Two bearings, 22 mm across, hold the drive screw of a linear actuator, and this piece clamps their outer rings against a shoulder, with up to 900 N from the screw when the axis runs into its stop. Measured from the bearings' face, the bore round it is plain and 23 mm wide for 1.5 mm, then threaded M24 × 1 up to 6.5 mm, where a 28 mm room begins; an M3 set screw presses in from the side at 4.5 mm. The outer rings begin at 18.1 mm diameter, the turning inner rings end at 12 mm, and a turning spacer of 11.5 mm passes through the middle. Against the spacer's end, 7 mm from the bearings' face, turns a locknut 16.2 mm across its corners, which goes on after this piece is tightened. The piece can be reached only along the axis, and 1,500 are needed a year.

It must press on the outer rings and touch nothing that turns. I turn it from C45 bar as a threaded ring 6.5 mm long, so that it ends flush with the thread and 0.5 mm short of the locknut. A recess of 18.4 mm, 1 mm deep, keeps its face off the balls and cage between the rings, and the 13 mm bore clears the inner rings by 0.5 mm and the spacer by 0.75 mm all round.

The first 3 mm is a plain nose of 21.6 mm. The ring's thread therefore stops 1.5 mm short of the end of the tapped one, and the ring seats on the bearings before it runs out of thread. The 3.5 mm of thread left is ample for 900 N, at under 10 MPa in shear.

Four 2.5 mm holes on a 9 mm radius take a pin spanner from the open end, before the locknut is on, as its corners can stand 0.3 mm over them. The steel is blackened.

CAD program (CadQuery, mm):

```python
"""Bearing retainer."""

import math
import cadquery as cq

RETAINER_D, RETAINER_L, RETAINER_NOSE, RETAINER_NOSE_D = 24, 6.5, 3, 21.6  # M24 x 1; the nose keeps it off the tapped thread's end
RETAINER_BORE, RETAINER_RECESS, RETAINER_RECESS_DEPTH = 13, 18.4, 1
PIN_HOLE_D, PIN_HOLE_R, PIN_HOLE_DEPTH = 2.5, 9, 2.2  # for a pin spanner


def turned(profile):
    """A solid of revolution about z from (diameter, z) points."""
    return (
        cq.Workplane("XZ")
        .polyline([(d / 2, z) for d, z in profile])
        .close()
        .revolve(360, (0, 0, 0), (0, 1, 0))
    )


def point_of(d):
    """The length of a 118 degree drill's point."""
    return d / 2 / math.tan(math.radians(59))


def drilled(d, depth):
    return turned([(0, 0), (0, -depth - point_of(d)), (d, -depth), (d, 0)])


retainer = turned([(RETAINER_RECESS, 0), (RETAINER_NOSE_D - 0.6, 0), (RETAINER_NOSE_D, 0.3), (RETAINER_NOSE_D, RETAINER_NOSE),
                   (RETAINER_D - 1.2, RETAINER_NOSE), (RETAINER_D, RETAINER_NOSE + 0.6), (RETAINER_D, RETAINER_L - 0.3),
                   (RETAINER_D - 0.6, RETAINER_L), (RETAINER_BORE, RETAINER_L),
                   (RETAINER_BORE, RETAINER_RECESS_DEPTH), (RETAINER_RECESS, RETAINER_RECESS_DEPTH)])

pin_hole = drilled(PIN_HOLE_D, PIN_HOLE_DEPTH).val()
pin_holes = (
    cq.Workplane("XY", origin=(0, 0, RETAINER_L))
    .polarArray(PIN_HOLE_R, 0, 360, 4)
    .eachpoint(lambda loc: pin_hole.moved(loc), True)
)

result = retainer.cut(pin_holes)
```
